Two brush halves, 111 mm across, turn end to end under a pool robot at 72 rpm, and their inner ends need a common bearing carrier. The datum is the brush axis at the robot's middle. The tubes and fins end 10.5 mm to either side, and their end flanges 8 mm. Each half's 16 mm journal comes with a plastic bushing: 20 mm outside, 5.8 mm long, with a flange 26 mm across and 1.7 mm thick, and a key 2.7 mm wide that stands 1.1 mm out. The robot offers a narrow seat 42 mm above the axis, from directly over it to 43 mm ahead, with holes 11 mm deep for 3.9 x 13 mm thread-forming screws 23.3 and 43.3 mm ahead; a driver reaches them only from below. Striking a corner head-on pushes the carrier back with up to 125 N. It works in pool water, and 20,000 are made a year.

Between the end flanges there are 16 mm. Two bushing flanges take 3.4 mm and running play 0.3 mm a side, so the carrier is 12 mm wide. A 20 mm bore runs through it, and keyways from both faces stop the bushings from turning.

The shape is a hanger: a 26 mm ring, a 3 mm web and a flat foot. The foot runs forward under the seat, so a driver passes straight up ahead of the ring to both screws. A push of 125 N at 42 mm is 5.2 N m. The foot's rear end bears on the seat. Ahead of the web the foot gives more than its screws do, so the rear screw, 23.3 mm away, takes nearly all the load, about 225 N.

Two ribs edge the web and make it an I-section, stressed by only about 10 MPa near the top. ABS is ample there, and the bushings take the wear.

The foot is 6 mm thick. The rear screw pulls 7.6 mm ahead of the front rib, which makes 1.7 N m in a strip 12 mm wide: about 24 MPa, where ABS yields at about 40. A 3.1 mm foot would see about 85 MPa. Counterbores from below sink the screw heads by 2.9 mm, so the 13 mm screws still reach 9.9 mm into their 11 mm holes. The rear counterbore begins where the moment is down to little more than half.

It is injection moulded and parted in the middle of the web, so bores and ribs draw to both sides. One slide, drawn out from below, forms the screw holes and their counterbores. The foot is the thickest wall and sets the cooling time; a slight sink there is out of sight.

The part in build123d (millimetres):

```python
"""Brush support."""

from functools import cache
from math import cos, radians, sin, tan
from build123d import *

SIDES = (-1, 1)
UP = (0, 0, 1)
WALL = 3.0
DRAFT = 0.6
CLEAR = 4.3
AXLE_X, AXLE_Z = 100.0, 87.5
MODULE = 2.0
RING_TEETH = 60
BRUSH_TEETH = 18
BRUSH_ANGLE = -54.0
BRUSH_X = AXLE_X + MODULE * (RING_TEETH - BRUSH_TEETH) / 2 * cos(radians(BRUSH_ANGLE))
BRUSH_Z = AXLE_Z + MODULE * (RING_TEETH - BRUSH_TEETH) / 2 * sin(radians(BRUSH_ANGLE))
JOURNAL_SEAT = 20.0
SUPPORT_W, SUPPORT_SCREWS, KEY_W, KEY_H = 12.0, (148.0, 168.0), 3.0, 1.2
FOOT_T, HEAD_BORE = 6.0, 8.4  # the foot bears the rear screw's pull; counterbores for the screw heads
ROOF_Z = 95.5


def slope(angle):
    return tan(radians(angle))


def post(at, d, length, way=UP, draft=DRAFT):
    """A boss or hole, d across at its start; it narrows along way, or widens if the draft is negative."""
    plane = Plane(at, z_dir=way)
    return Solid.make_cone(d / 2, d / 2 - length * slope(draft), length, plane) if draft else Solid.make_cylinder(d / 2, length, plane)


def ring(points, r=0.0):
    """A closed outline with rounded corners."""
    wire = Wire.make_polygon(points)
    return Face(wire).fillet_2d(r, Face(wire).vertices()).outer_wire() if r > 0 else wire


def oblong(x0, x1, y0, y1, z, r=0.0, inset=0.0):
    return ring([(x0 + inset, y0 + inset, z), (x1 - inset, y0 + inset, z), (x1 - inset, y1 - inset, z), (x0 + inset, y1 - inset, z)], r and max(r - inset, 0.3))


def pad(x0, x1, y0, y1, z0, z1, draft=0.0, r=0.0):
    """A block of these sizes at z0 that narrows toward z1, which may lie below."""
    (x0, x1), (y0, y1) = sorted((x0, x1)), sorted((y0, y1))
    if not draft and not r:
        return Solid.make_box(x1 - x0, y1 - y0, abs(z1 - z0), Plane((x0, y0, min(z0, z1))))
    return Solid.make_loft([oblong(x0, x1, y0, y1, z0, r), oblong(x0, x1, y0, y1, z1, r, abs(z1 - z0) * slope(draft))], True)


def support_holes():
    """Screw holes, with counterbores from below that leave 3.1 under each head."""
    top = ROOF_Z - BRUSH_Z
    holes = [post((x - BRUSH_X, top + 1, 0), CLEAR, 5, (0, -1, 0), 0) for x in SUPPORT_SCREWS]
    return holes + [post((x - BRUSH_X, top - WALL - 0.1, 0), HEAD_BORE, 4, (0, -1, 0), -DRAFT) for x in SUPPORT_SCREWS]


@cache
def make_brush_support():
    """Hangs from the robot's seat between the two brush halves; z is the brush's axis, x points ahead and y up."""
    top, end, w = ROOF_Z - BRUSH_Z, SUPPORT_SCREWS[1] - BRUSH_X + 6, SUPPORT_W / 2
    with BuildPart() as support:
        with BuildSketch(Plane.XY.offset(-1.5)):
            Polygon((-11, 0), (11, 0), (16, top - 1), (1, top - 1), align=None)
        extrude(amount=3)
        for s in SIDES:
            add([post((0, 0, 0), JOURNAL_SEAT + 6, w, (0, 0, s), 1), pad(0, end, top - FOOT_T, top, 0, s * w, DRAFT)])
            add([pad(-1.3, 1.3, 11, top + 1, 0, s * (w - 0.5), 1).moved(Pos(x, -1.5) * Rot(0, 0, turn)) for x, turn in ((-10.5, -14), (10.5, -6))])
        add([*(post((0, 0, 0), JOURNAL_SEAT, w, (0, 0, s), -0.55) for s in SIDES), *(pad(-KEY_W / 2, KEY_W / 2, 0, JOURNAL_SEAT / 2 + KEY_H, s * 1.6, s * w, -1) for s in SIDES), *support_holes()], mode=Mode.SUBTRACT)
    return support.part


result = make_brush_support()
```
